- Closes the service window on top of a pallet truck's rear housing. Under it are an oil filler and cable plugs.
- Datum: the window's centre. The window is 340 wide and 170 front to back, with 20 mm corners, in a flat steel top.
- Four M5 threads stand ready at 190 to each side and 90 to front and back.
- Two posts have their feet 217 to each side. A cover stands 121 in front, and the top's rear edge is 108 behind.
- A mechanic opens it at each service, with one hand tool.
- No load but a hand's pressure. Indoors, in plain view.
- 300 a year.

A flat plate is enough, because the top it lies on is flat and already has its threads. I laser-cut it from 2 mm DC01 sheet and powder-coat it, with no bends.

At 404 x 204 mm it overlaps the window by 32 mm at the sides and 17 at front and back, so dust has no straight way in. It stays 15 mm clear of each post's foot and 6 mm inside the top's rear edge, and lifts straight out between the posts.

The four holes are 5.5 mm for M5 screws, each 12 mm from two edges. The corners have a 12 mm radius, concentric with the holes, so no sharp corner is left for a hand to catch.

The part in CadQuery (millimetres):

```python
"""Service lid, its underside at z = 0. The window's centre, the brief's datum, lies at x = 0, y = 700; +y is to the rear."""

import cadquery as cq

SIDES = (-1, 1)
CLEAR = {3: 3.2, 4: 4.5, 5: 5.5, 6: 6.6, 8: 9, 10: 11, 12: 13.5}
COVER_T = 2

LID_HOLES = [(s * 190, y) for s in SIDES for y in (610, 790)]
LID_WINDOW = (340, 170, 20, [(0, 700)])

holes = cq.Workplane("XY").pushPoints(LID_HOLES).circle(CLEAR[5] / 2).extrude(COVER_T)

lid = (
    cq.Workplane("XY")
    .pushPoints(LID_WINDOW[-1])
    .rect(404, 204)
    .extrude(COVER_T)
    .edges("|Z")
    .fillet(12)
    .cut(holes)
)

result = lid
```
